Please design the red upper cover of a toy quadcopter, styled as a small jet with a black cockpit. Measure from the craft's centre on the floor, +y to the nose, in mm.

It mounts on three round pins, 1.3 diameter, axes at z 17. Two point along ±x from 20.45 to 23, the third along +y from 20.45 to 22.2; each has a 2.2 shoulder inboard. Four rotor rings, 18.75 outside radius, centred at ±23.75 in x and y, must stay uncovered. A black liner lies against your underside and follows its shape. Its cockpit dome is an ellipsoid centred at (0, 5, 23.8), 12.3 half length, 5.5 radius. It has 1.45 holes at (±5.6, -4) and (0, -22), undersides at z 23.7 and 23.8. A leg under its tail stands on the craft's frame at (0, -25.4), z 20.6.

Owners pull it off by hand and pick up the 23 g craft by it. A hard landing presses it onto its pins with some 20 N. Stay below z 35. Yearly need: 300,000.

The cover must snap on and off, keep its colour and show crisp facets, so it is red ABS, injection moulded. Walls are 0.95 mm at the wings and, measured upright on the fuselage, 1.1 mm on the nose, 1.55 mm on the pods and up to 1.9 mm along the tail. Where the horns meet the spine they reach about 2 mm, and sink may show in both places. The edges keep 0.6 mm outside the rings.

Each wing turns down into a tab. A 1.1 mm wide stub in its middle stands on the pin and takes the landing: if the two stubs carry all 20 N, each sees 10 / (1.1 x 0.95) = 9.6 MPa, which ABS bears. Prongs on both sides close to a 0.65 mm throat below the 1.3 mm pin, so each springs about 0.3 mm. I estimate 7 N to push on and 4 N to pull off; lifting the craft takes 0.23 N. These jaws are undercut, so the mould has a slide for each tab.

A fork with a 1.55 mm slot sits astride the nose pin and stops the nose dipping; the liner's leg stops the tail. Three 1.2 mm studs pass through the liner, and their ends are melted into 2.3 mm heads.

The part in build123d (millimetres):

```python
"""Canopy shell as fitted, its studs melted into heads. The mould follows make_canopy_shell(staked=False), with straight studs."""

import functools
import math
from build123d import *

ARM = 23.75  # each shaft from both middle planes
DUCT_R = 18.75
DUCT_BOTTOM = 15
DUCT_TOP = 24
RIM_Z = DUCT_TOP - 0.7  # the widest line of the lip
DECK_Z = 17
RIB_DRAFT = 0.6
MOUNT = 25.5 / math.sqrt(2)  # the tabs are trimmed from here outward
PEG_D, PEG_TIP, PEG_CHAMFER = 1.3, 23, 0.2
SHOULDER_END = 20.45
WALL = 0.95
SKIN = 1.1
EDGE_R = DUCT_R + 0.6  # the canopy's edges follow the ducts
HULL_HALF, HULL_BASE, HULL_TOP = 12, 13, 32  # the block that the fuselage is shaped from
NOSE_ROWS = [(27.5, 0, 21.8, 0.18), (17.5, 0.15, 24.9, 0.3), (8, 0.42, 28.5, 0.65)]
BROW_ROW = (6.8, 0.42, 28.9, 0.65)  # a short, steeper facet leads from the nose up to the cheeks
BODY_ROWS = [(*BROW_ROW[:2], 27.3, 3, 26.95, 0.65), (2, 0.1, 27.6, 4.7, 26.85, 0.65), (-8, 0, 27.5, 4.3, 26.4, 0.72), (-19, 0, 26.5, 3.1, 25.3, 0.78), (-32, 0, 24.7, 1.9, 23.7, 0.8)]
SPINE_ROWS = [(2.5, 30, 1.9, 5, 27.5), (-8.6, 29.2, 1.3, 4, 27.3), (-19, 28, 0.8, 3.1, 26.3), (-32, 26.1, 0.5, 1.95, 24.7)]
SPINE_ROUND, SPINE_PITCH = 0.6, 6
SPINE_BREAK, SPINE_FALL = (0, -0.1, 29.9), 27  # the spine's front turns down to the cockpit
SPINE_HOLLOW = [(-2.3, -2.6), (-1.5, -13.5), (1.5, -13.5), (2.3, -2.6)]  # cored out from below
CHEEK_REAR = -2  # the cheeks run this far in under the pods
COCKPIT = (0, 5, 23.8), 12.3, 5.5  # centre, half length, radius
WING_TIP, WING_ROUND, WING_CORNER = 21.6, 1.1, 1
WING_TOP, WING_TIP_Z, WING_BOW, WING_ARC = 25.3, 23.7, 55, 30
TAB_TOP, TAB_BOTTOM, TAB_HALF, TAB_END_HALF, TAB_ROUND, TAB_FLARE, PEG_HOLE = 22.2, 14.4, 2.85, 2.2, 0.8, 0.25, 1.55
STUB_W, SLIT_W = 1.1, 0.75  # each tab is a stub that stands on its peg, between two prongs that snap under it
JAW_THROAT, JAW_MOUTH, JAW_PLAY, JAW_LAND = 0.65, 1.9, 0.1, 0.2  # each prong springs a good 0.3: the canopy goes straight on at about 7 N, and comes off at 4, 200 times its weight
NOSE_TIP, NOSE_CORNER, CORNER_R = (0, 26.6), (4.6, 25.35), 0.3
TAIL_TIP = (0, -30.7)
TAIL_CORNER = (2.05, -30.2)
PANEL_EDGE, PANEL_GAP = [(18.9, -5.3), (17.9, -1.9), (16.5, 1.1), (14.8, 2.55), (13.3, 2.8), (11.5, 2.2), (9.4, 0.2)], 0.15
POD_FRONT = (5.4, 4.1, 27.4), (9.45, 1.8, 24.95)  # the foot of the step, from the cockpit to the wing
POD_CORNER, POD_TIP, POD_ROOT = (7.85, -8.6), (5.3, -10.9), (3.95, -7.4)
POD_STEP, STEP_LEAN = 0.45, 35
HORN_TIP, HORN_NOTCH, HORN_TAIL, HORN_ROOT = (2.2, 2.2, 29.8), (4.95, -1.25, 28.3), (4.2, -8, 28.05), (1.6, 0.6)
HORN_STEP = (4, -8, 27.5), (1.15, 0.6, 29.8)  # the foot of the step between horn and spine
COCKPIT_EDGE = [(0, 17.2), (2, 16.7), (3.5, 14.7), (4.7, 11.5), (5.1, 7.9), (5.2, 4), (5.1, 1.5), HORN_NOTCH[:2]]
RIM_HEIGHTS, RIM_SLOPE = [25.5, 25.2, 25.35, 25.7, 26.5, 27.4, 28, 28.1], 45  # the foot of the bevel round the cockpit, at each point of its edge
VENTS, VENT_HALF, VENT_REAR, VENT_PITCH, VENT_SWEEP = 4, 1.65, 20.3, 1.15, 0.5
VENT_FLOOR, VENT_DEPTH, VENT_FALL = 0.35, 0.4, 0.4
DIMPLE_D, DIMPLE_DEPTH, PIP_D, SPINE_DIMPLE = 1.5, 0.2, 0.8, (0, -15.4, 28.45)
NOSE_LEG_Y = 21.2
NOSE_LEG_W = 4.4
NOSE_LEG_BOTTOM = 15.8
FORK_MOUTH = 2.6
STUDS = [(5.6, -4, 23.7), (-5.6, -4, 23.7), (0, -22, 23.8)]  # x, y, underside of the liner's boss
STUD_D = 1.2
STUD_L = 2.85
STUD_HEAD_D = 2.3
STUD_HEAD_H = 0.6
OVER = 1  # how far a cutting or joining body runs past what it meets
UP = (0, 0, 1)
FORWARD = (0, 1, 0)
ON_FLOOR = (Align.CENTER, Align.CENTER, Align.MIN)


def polar(radius, angle):
    return radius * math.cos(math.radians(angle)), radius * math.sin(math.radians(angle))


def turned(points):
    """The solid that an outline of (radius, z) sweeps about z."""
    with BuildPart() as solid:
        with BuildSketch(Plane.XZ):
            Polygon(*points, align=None)
        revolve(axis=Axis.Z)
    return solid.part


def upright(sketch, bottom=HULL_BASE, top=HULL_TOP):
    """A plan drawn up from bottom to top."""
    with BuildPart() as prism:
        with BuildSketch(Plane.XY.offset(bottom)):
            add(sketch)
        extrude(amount=top - bottom, dir=(0, 0, 1))
    return prism.part


def facet(points):
    return Face(Wire.make_polygon(points))


def rib(x, y, length, width, top=RIM_Z, bottom=DUCT_BOTTOM, draft=RIB_DRAFT):
    """An upright wall that narrows downward."""
    with BuildPart() as wall:
        with BuildSketch(Plane.XY.offset(top)):
            with Locations((x, y)):
                Rectangle(length, width)
        extrude(amount=bottom - top, taper=draft)
    return wall.part


@functools.cache
def hull(lift=0):
    """The faceted fuselage: the face on which shell and liner meet, raised by lift."""
    def section(y, sweep, ridge, fall):
        x, z = ridge[-1]
        top = [*ridge, (HULL_HALF, z - fall * (HULL_HALF - x))]
        return facet([(x, y + sweep * x, z) for x, z in [(0, HULL_BASE), *[(x, z + lift) for x, z in top], (HULL_HALF, HULL_BASE)]])

    *nose, brow = [section(y, sweep, [(0, crest)], fall) for y, sweep, crest, fall in (*NOSE_ROWS, BROW_ROW)]
    body = [section(y, sweep, [(0, crest), (x, z)], fall) for y, sweep, crest, x, z, fall in BODY_ROWS]
    with BuildPart() as solid:
        loft(nose)
        loft([nose[-1], brow])
        loft(body)
        mirror(about=Plane.YZ)
    return solid.part


def spindle(centre, half_length, radius, wall=0):
    """An ellipsoid about a line along y."""
    with BuildPart() as solid:
        Sphere(radius - wall, rotation=(0, 90, 0))
        scale(by=(1, (half_length - wall) / (radius - wall), 1))
    return Pos(centre) * solid.part


@functools.cache
def wing(wall=0):
    """Both wings, arched from tip to tip and from edge to edge, turning down into the tabs."""
    tip, high, low = WING_TIP - wall, WING_TIP_Z - wall * 0.85, HULL_BASE - OVER
    with BuildPart() as solid:
        with BuildSketch(Plane.XZ) as front:
            with BuildLine():
                ThreePointArc((-tip, high), (0, WING_TOP - wall), (tip, high))
                Polyline((tip, high), (tip + TAB_FLARE, low), (-tip - TAB_FLARE, low), (-tip, high))
            make_face()
            fillet(front.vertices().group_by(Axis.Y)[-1], WING_ROUND - wall * 0.8)
        axis = Axis((0, 0, WING_TOP - WING_BOW), (1, 0, 0))
        revolve(front.sketch.rotate(axis, -WING_ARC / 2), axis, WING_ARC)
    return solid.part


def mirrored(points):
    return [(-x, y) for x, y in reversed(points) if x]


def shell_plan():
    """The red shell from above, with the cockpit's window."""
    tip, (spine_y, _, _, spine_x, _) = WING_TIP + TAB_FLARE, SPINE_ROWS[1]
    with BuildSketch() as plan:
        with BuildLine():
            Polyline((0, TAIL_CORNER[1]), NOSE_TIP, NOSE_CORNER, (ARM / 2, NOSE_CORNER[1]), (tip, PANEL_EDGE[0][1] + ARM / 2), (tip, PANEL_EDGE[0][1]), PANEL_EDGE[0])
            Spline(PANEL_EDGE)
            Polyline(PANEL_EDGE[-1], POD_CORNER, POD_TIP, HORN_TAIL[:2], (spine_x, spine_y), TAIL_CORNER, (0, TAIL_CORNER[1]))
        make_face()
        with Locations((ARM, ARM), (ARM, -ARM)):
            Circle(EDGE_R, mode=Mode.SUBTRACT)
        fillet(plan.vertices().group_by(Axis.X)[-1], WING_CORNER)
        for corner in (NOSE_CORNER, POD_TIP):
            fillet(plan.vertices().sort_by_distance((*corner, 0))[0], CORNER_R)
        mirror(about=Plane.YZ)
        with BuildLine() as tail:
            ThreePointArc(TAIL_CORNER, TAIL_TIP, *mirrored([TAIL_CORNER]))
            Line(TAIL_CORNER, *mirrored([TAIL_CORNER]))
        make_face(tail.edges())
        with BuildLine() as window:
            Spline(mirrored(COCKPIT_EDGE) + COCKPIT_EDGE)
            horn = [COCKPIT_EDGE[-1], HORN_TIP[:2], HORN_ROOT]
            Polyline(horn + mirrored(horn))
        make_face(window.edges(), mode=Mode.SUBTRACT)
    return plan.sketch


def spine():
    """The three-faced back that tapers to the tail."""
    sections = []
    for y, top, flat, half, edge in SPINE_ROWS:
        out = half + OVER, edge - OVER * (top - edge) / (half - flat)
        with BuildSketch(Plane.XZ.offset(-y)) as section:
            Polygon((-out[0], HULL_BASE), (out[0], HULL_BASE), out, (flat, top), (-flat, top), (-out[0], out[1]), align=None)
            fillet(section.vertices().group_by(Axis.Y)[-1], SPINE_ROUND)
        sections.append(section.sketch.face())
    with BuildPart() as back:
        loft(sections)
        split(bisect_by=Plane(SPINE_BREAK, z_dir=(0, *polar(1, 90 - SPINE_FALL))), keep=Keep.BOTTOM)
    return back.part


def bevel(a, b):
    """The plane through a and b that leans to their right by the angle of a step."""
    along = (Vector(b) - Vector(a)).normalized()
    left = Vector(-along.Y, along.X, 0).normalized()
    rise = Vector(UP) * math.cos(math.radians(STEP_LEAN)) - left * math.sin(math.radians(STEP_LEAN))
    return Plane(a, x_dir=along, z_dir=rise.cross(along))


def pod():
    """The right-hand pod, a step above the cheek, and its horn over the cockpit's rear."""
    tip, notch, tail = Vector(HORN_TIP), Vector(HORN_NOTCH), Vector(HORN_TAIL)
    roof = Plane(tip, z_dir=(tail - tip).cross(notch - tip))
    (inner, front, _), (outer, _, _) = POD_FRONT
    with BuildSketch() as pod_plan:
        Polygon((inner - OVER, front + 2 * OVER), (outer, front + 2 * OVER), (outer, POD_TIP[1] - OVER), (POD_TIP[0], POD_TIP[1] - OVER), POD_ROOT, align=None)
    with BuildSketch() as horn_plan:
        Polygon((0, tip.Y + OVER), (notch.X, tip.Y + OVER), (notch.X, notch.Y), (tail.X + PANEL_GAP, tail.Y - OVER), (0, tail.Y - OVER), align=None)
    raised, pod_prism, horn_prism = hull(SKIN + POD_STEP), upright(pod_plan.sketch), upright(horn_plan.sketch, WING_TOP)
    with BuildPart() as solid:
        add(raised)
        add(pod_prism, mode=Mode.INTERSECT)
        split(bisect_by=bevel(*POD_FRONT), keep=Keep.BOTTOM)
        with BuildPart():
            add(horn_prism)
            split(bisect_by=roof, keep=Keep.BOTTOM)
            split(bisect_by=bevel(*HORN_STEP), keep=Keep.BOTTOM)
    return solid.part


def cockpit_bevel():
    """What the bevel takes off the right-hand rim of the cockpit's window."""
    edge = Edge.make_spline([(x, y, 0) for x, y in mirrored(COCKPIT_EDGE) + COCKPIT_EDGE])
    inside, rise = PANEL_GAP, math.tan(math.radians(RIM_SLOPE))
    sections = []
    for (x, y), z in zip(COCKPIT_EDGE, RIM_HEIGHTS):
        foot, out = Vector(x, y, z), Vector(UP).cross(edge.tangent_at(Vector(x, y, 0)))
        sections.append(facet([foot + out * across + Vector(UP) * up for across, up in ((-inside, -inside * rise), (WALL, WALL * rise), (-inside, 2 * WALL))]))
    with BuildPart() as cut:
        loft(sections)
    return cut.part


def on_nose(y, depth):
    """(y, z) at a depth under the crest of the nose."""
    (y0, _, z0, _), (y1, _, z1, _) = NOSE_ROWS[:2]
    return y, z0 + SKIN + (z1 - z0) * (y0 - y) / (y0 - y1) - depth


def vents():
    """Chevron louvres sunk into the nose."""
    front = NOSE_ROWS[0][0]
    teeth = [on_nose(VENT_REAR + (k + share) * VENT_PITCH, depth) for k in range(VENTS) for share, depth in ((0.1, VENT_FLOOR + VENT_DEPTH), (1, VENT_FLOOR))]
    with BuildPart() as cut:
        with BuildSketch(Plane.YZ):
            Polygon(on_nose(VENT_REAR - VENT_DEPTH / 2, -OVER), *teeth, on_nose(front, VENT_FLOOR), on_nose(front, -OVER), align=None)
        way = Vector(1, VENT_SWEEP, -VENT_FALL)
        extrude(amount=VENT_HALF * way.length, dir=way)
        mirror(about=Plane.YZ)
    return cut.part


def dimple():
    """The hollow round a pin gate, with the gate's pip in it; z = 0 is the surface."""
    pip, floor, above = -DIMPLE_DEPTH / 4, -DIMPLE_DEPTH, 2 * DIMPLE_DEPTH
    return turned([(0, pip), (PIP_D / 2, pip), (PIP_D / 2, floor), ((DIMPLE_D - DIMPLE_DEPTH) / 2, floor), (DIMPLE_D / 2 + DIMPLE_DEPTH, above), (0, above)])


@functools.cache
def under_shell():
    """All that lies under the red shell."""
    with BuildSketch() as hollow:
        Polygon(*SPINE_HOLLOW, align=None)
    bodies, back, prism = [hull(), spindle(*COCKPIT), wing(WALL)], spine(), upright(hollow.sketch, WING_TOP)
    with BuildPart() as room:
        with Locations((0, 0, -SKIN)):
            add(back)
        add(prism, mode=Mode.INTERSECT)
        add(bodies)
    return room.part


@functools.cache
def shell_skin():
    """The red shell without what hangs under it."""
    cheeks, wings, back, right_pod, louvres, gate = hull(SKIN), wing(), spine(), pod(), vents(), dimple()
    outline, room, rim = upright(shell_plan()), under_shell(), cockpit_bevel()
    with BuildPart() as skin:
        add(cheeks)
        split(bisect_by=Plane.XZ.offset(-CHEEK_REAR), keep=Keep.BOTTOM)
        add([wings, back, right_pod, right_pod.mirror(Plane.YZ)])
        add(outline, mode=Mode.INTERSECT)
        add(room, mode=Mode.SUBTRACT)
        add(louvres, mode=Mode.SUBTRACT)
        add([rim, rim.mirror(Plane.YZ)], mode=Mode.SUBTRACT)
        with Locations(Location(SPINE_DIMPLE, (SPINE_PITCH, 0, 0))):
            add(gate, mode=Mode.SUBTRACT)

        # the tabs narrow to their prongs
        with BuildSketch(Plane.YZ.offset(MOUNT)) as spare:
            Polygon((-3 * TAB_HALF, TAB_TOP), (-3 * TAB_HALF, 0), (3 * TAB_HALF, 0), (3 * TAB_HALF, TAB_TOP), (TAB_HALF, TAB_TOP),
                    (TAB_END_HALF, TAB_BOTTOM), (-TAB_END_HALF, TAB_BOTTOM), (-TAB_HALF, TAB_TOP), align=None)
            fillet(spare.vertices().filter_by(lambda v: abs(v.X) < 2 * TAB_HALF), TAB_ROUND)
        trim = extrude(amount=PEG_TIP - MOUNT, dir=(1, 0, 0), mode=Mode.PRIVATE)
        add([trim, trim.mirror(Plane.YZ)], mode=Mode.SUBTRACT)
    return skin.part


def peg_jaw():
    """The opening in a tab, about its peg's centre: mouth, throat, the peg's seat, and a slit to each side of the stub."""
    seat, slit, root, end = PEG_D / 2 + JAW_PLAY, STUB_W / 2 + SLIT_W, TAB_TOP - DECK_Z, TAB_BOTTOM - DECK_Z
    throat = JAW_THROAT / 2, -seat - JAW_LAND
    with BuildSketch() as opening:
        Polygon((0, end - OVER), (JAW_MOUTH / 2, end - OVER), (JAW_MOUTH / 2, end), throat, (throat[0], 0), (seat, 0), (slit, PEG_D / 2), (slit, root),
                (STUB_W / 2, root), (STUB_W / 2, PEG_D / 2), (0, PEG_D / 2), align=None)
        fillet(opening.vertices().group_by(Axis.Y)[-1], SLIT_W * 0.45)
        mirror(about=Plane.YZ)
        with BuildSketch():
            Circle(seat)
            split(bisect_by=Plane.XZ)
    return opening.sketch


def nose_leg():
    """The fork that sits astride the frame's nose peg, and the pad that keeps the wall even under the louvres."""
    rear, front, depth = VENT_REAR - WALL, NOSE_CORNER[1], SKIN + VENT_FLOOR + VENT_DEPTH
    leg, inside = rib(0, NOSE_LEG_Y, NOSE_LEG_W, SKIN, WING_TOP, NOSE_LEG_BOTTOM), hull(SKIN / 10)
    with BuildPart() as solid:
        with BuildSketch(Plane.YZ):
            Polygon(on_nose(rear, depth), on_nose(front, depth), (front, WING_TOP), (rear, WING_TOP), align=None)
        extrude(amount=VENT_HALF + WALL, both=True)
        add(leg)
        add(inside, mode=Mode.INTERSECT)
        with BuildSketch(Plane.XZ.offset(-NOSE_LEG_Y)) as fork:
            crotch, mouth = DECK_Z + PEG_D / 2, NOSE_LEG_BOTTOM - PEG_CHAMFER
            Polygon((-FORK_MOUTH / 2, mouth), (FORK_MOUTH / 2, mouth), (PEG_HOLE / 2, DECK_Z - PEG_CHAMFER), (PEG_HOLE / 2, crotch), (-PEG_HOLE / 2, crotch),
                    (-PEG_HOLE / 2, DECK_Z - PEG_CHAMFER), align=None)
            fillet(fork.vertices().group_by(Axis.Y)[-1], PEG_D / 2)
        extrude(amount=SKIN, both=True, mode=Mode.SUBTRACT)
    return solid.part


@functools.cache
def make_canopy_shell(staked=True):
    skin, leg, jaw = shell_skin(), nose_leg(), peg_jaw()
    with BuildPart() as shell:
        add(skin)
        add(leg)
        with BuildSketch(*(Plane((side * (SHOULDER_END + PEG_TIP) / 2, 0, DECK_Z), x_dir=FORWARD, z_dir=(1, 0, 0)) for side in (-1, 1))):
            add(jaw)
        extrude(amount=(PEG_TIP - SHOULDER_END) / 2, both=True, mode=Mode.SUBTRACT)
        # studs that pass through the liner; staking melts their ends into heads
        head_d, head_h = (STUD_HEAD_D, STUD_HEAD_H) if staked else (STUD_D, STUD_HEAD_H * (STUD_HEAD_D / STUD_D) ** 2)
        with Locations(STUDS):
            Cylinder(STUD_D / 2, STUD_L, align=ON_FLOOR)
            Cylinder(head_d / 2, head_h, align=(Align.CENTER, Align.CENTER, Align.MAX))
    return shell.part


result = make_canopy_shell()
```
